Two of these hold parts in a pneumatic gripper, facing each other. Datum: gripper's centre plane x = 0, housing's lower face z = 0, finger closed, mm.

- Steel post: outer face at x = 13.75, inner face at 8.25, 16 wide, z = -1 to -12. M5 thread at z = -6; pin holes 2.52, placed within 0.04, at (y, z) = (-5, -3) and (5, -9).
- Travel: 6 outward from closed.
- Parts: 6 to 14 wide, flat sides 25 high, metal.
- Reach: 50 to 65 below the housing.
- Room: 35 from the centre plane when open, with a 5 high screw head outside.
- Loads: 80 N outward at the tip; 170 N along the finger.
- Any finger must fit any post without adjustment, and customers may recut the gripping face.
- 12,000 a year.

Customers may recut the face and the finger moves fast, so I mill it from 6061 and anodise it.

The gripping face stands at x = 2.25. The gap is then 4.5 closed and 16.5 open, which spans the 6 to 14 mm parts with room at both ends. The tip is at z = -60. The flat face is about 32 long and 4.9 wide between blended bevels.

The seat lies against the post's outer face, with 7 mm of metal behind it. Across the 5.3 mm screw hole, 80 × 54 / (10.7 × 7² / 6) gives about 50 MPa, and near 60 MPa with the back's rounded edges. Toward the tip the bending falls, so the back tapers from 18.5 to 7.5 mm.

Two 2.48 mm holes hold pressed pins, placed within 0.02 mm. With the post's 0.04 mm the holes' distances can differ by 0.06 mm, and two round pins in 2.52 mm holes would take up only about 0.02 mm. So the upper pin is round and the lower one is a diamond pin, its lands square to the line between the pins; it takes up about 0.07 mm, and fingers interchange. The upper hole leaves only about 0.75 mm to the top edge; the screw's friction carries the load.

The part in CadQuery (millimetres):

```python
"""Finger; x from the gripping face, z up from the tip. POST_IN, POST_OUT and FINGER_SCREW_Z count from the gripper's centre plane and the housing's lower face."""

from math import radians, sqrt, tan
import cadquery as cq

PIN_FIT = 0.02  # a pin is this tight in one piece, and this loose in the other
POST_IN = 8.25
POST_T = 5.5
POST_H = 12
FINGER_SCREW_Z = -6  # M5
FINGER_PINS = [(-5, -3), (5, 3)]  # y and z from the screw, on the opposite post; SEAT_PINS reverses y for this one
FINGER_PIN_D = 2.5
POST_OUT = POST_IN + POST_T
REACH = 60  # housing to fingertip
GRIP_GAP = 4.5  # closed
FINGER_L, FINGER_W, FINGER_T = 59, 18.5, 16
TIP_W, KNEE_Z, KNEE_R = 7.5, 22.5, 10
STEP_Z, STEP_ANGLE, STEP_R_IN, STEP_R_OUT = 34, 15, 4.2, 2.5
GRIP_W, BEVEL_ANGLE, BEVEL_R = 7, 30, 4
BACK_R, INNER_R, HEEL_R = 3, 1.5, 1
FINGER_HOLE_D = 5.3
WINDOW_X, SEAT_X, SEAT_Z = POST_IN - GRIP_GAP / 2, POST_OUT - GRIP_GAP / 2, REACH - POST_H - 0.1
SEAT_SCREW_Z = REACH + FINGER_SCREW_Z
SEAT_PINS = [(-y, SEAT_SCREW_Z + z) for y, z in FINGER_PINS]


def finger_profile():
    """The finger seen from the front, before its seat and heel are cut."""
    step_top = STEP_Z + WINDOW_X * tan(radians(STEP_ANGLE))
    knee, hollow, shoulder = (FINGER_W, KNEE_Z), (WINDOW_X, step_top), (0, STEP_Z)
    profile = cq.Sketch().polygon(
        [(0, 0), (TIP_W, 0), knee, (FINGER_W, FINGER_L), (WINDOW_X, FINGER_L), hollow, shoulder, (0, 0)]
    )
    for corner, radius in ((knee, KNEE_R), (hollow, STEP_R_IN), (shoulder, STEP_R_OUT)):
        nearest = cq.selectors.NearestToPointSelector((*corner, 0))
        profile = profile.reset().vertices(nearest).fillet(radius)
    return profile.reset()


def finger_section():
    """The finger seen from its tip: blended bevels beside the gripping face."""
    bevel_x = (FINGER_T - GRIP_W) / 2 * tan(radians(BEVEL_ANGLE))
    side = [(0, -GRIP_W / 2), (bevel_x, -FINGER_T / 2), (FINGER_W + 1, -FINGER_T / 2)]
    outline = side + [(x, -y) for x, y in reversed(side)]
    return cq.Sketch().polygon(outline + outline[:1]).vertices("not >X").fillet(BEVEL_R).reset()


finger = cq.Workplane("XZ").placeSketch(finger_profile()).extrude(FINGER_T / 2, both=True)

# Rounded edges along the back, and along the window and its step
for radius, x0, x1 in ((BACK_R, SEAT_X, FINGER_W), (INNER_R, 0, WINDOW_X)):
    rims = cq.selectors.BoxSelector((x0 - 0.1, -FINGER_T, 1), (x1 + 0.1, FINGER_T, FINGER_L - 1))
    finger = finger.faces("<Y or >Y").edges(rims).fillet(radius)

finger = finger.intersect(cq.Workplane("XY").placeSketch(finger_section()).extrude(FINGER_L))

# Seat for the post, and the rounded heel
seat = (
    cq.Workplane("XZ", origin=(0, 0, SEAT_Z))
    .rect(SEAT_X, FINGER_L - SEAT_Z, centered=False)
    .extrude(FINGER_T, both=True)
)
heel_mid = HEEL_R * (1 - sqrt(0.5))
heel = (
    cq.Workplane("XZ")
    .moveTo(FINGER_W - HEEL_R, FINGER_L)
    .lineTo(FINGER_W, FINGER_L)
    .lineTo(FINGER_W, FINGER_L - HEEL_R)
    .threePointArc((FINGER_W - heel_mid, FINGER_L - heel_mid), (FINGER_W - HEEL_R, FINGER_L))
    .close()
    .extrude(FINGER_T, both=True)
)
finger = finger.cut(seat).cut(heel)

finger = (
    finger.copyWorkplane(cq.Workplane("YZ", origin=(FINGER_W, 0, 0)))
    .pushPoints([(0, SEAT_SCREW_Z)])
    .hole(FINGER_HOLE_D)
    .pushPoints(SEAT_PINS)
    .hole(FINGER_PIN_D - PIN_FIT)
)

result = finger
```
